- A sensor mast stands on a cross tube, which is screwed to a robot's deck at two places. This part goes between tube and deck at each place and spreads the screws' pull.
- Datum: the middle of the pair of screws.
- Two M6 screws stand 15 mm apart, fore and aft. Their heads press on the floor inside the tube.
- The tube is 35 mm wide fore and aft, has 2 mm walls of weldable steel, and runs crosswise over the pad.
- A branch may push with 200 N, fore or aft, 583 mm above the deck. Half of that moment, 58 N m, comes to each place.
- Outdoors, painted with the mast. Twenty a year.

The tube's 2 mm floor can't take this moment. If the mast tips over the pad's edge, the farther screw pulls with about 1.5 kN and the nearer with 0.8 kN. The deck pushes back with their sum, 2.3 kN, on that edge, 5.5 mm outside the tube's wall. All this bends the pad with 19 N m at the nearer screw.

- The 2 mm floor alone would tip over the tube's own side wall and bend with 17 N m. On a strip as wide as the pad, it would see about 750 MPa.
- A 6 mm plate of S235 sees 19,000 / 198 mm³ = 96 MPa, and yields at 235.

The pad is laser-cut, 46 by 40 mm. It stands 5.5 mm out on each side of the tube, which leaves a ledge for a fillet weld to both side walls. The two holes are 7 mm, a little wider than usual for M6, so that the welded mast still finds its threads.

The model, in build123d:

```python
"""Mast pad. Welded to both side walls of the cross tube, it takes the screws' pull off the thin floor: 96 MPa for 200 N at 583 mm above the deck."""

from build123d import *

CLEAR = {2: 2.4, 2.5: 2.9, 3: 3.4, 4: 4.5, 5: 5.5, 6: 6.6, 8: 9, 10: 11, 12: 13.5, 16: 17.5, 20: 22}  # ISO 273 medium
MAST_SCREWS = (15, 260)
MAST_PAD = (46, 40, 6)

l, w, t = MAST_PAD
with BuildPart() as pad:
    with BuildSketch():
        RectangleRounded(l, w, 3)
        with GridLocations(MAST_SCREWS[0], 0, 2, 1):
            Circle(CLEAR[6] / 2 + 0.2, mode=Mode.SUBTRACT)
    extrude(amount=t)

result = pad.part
```
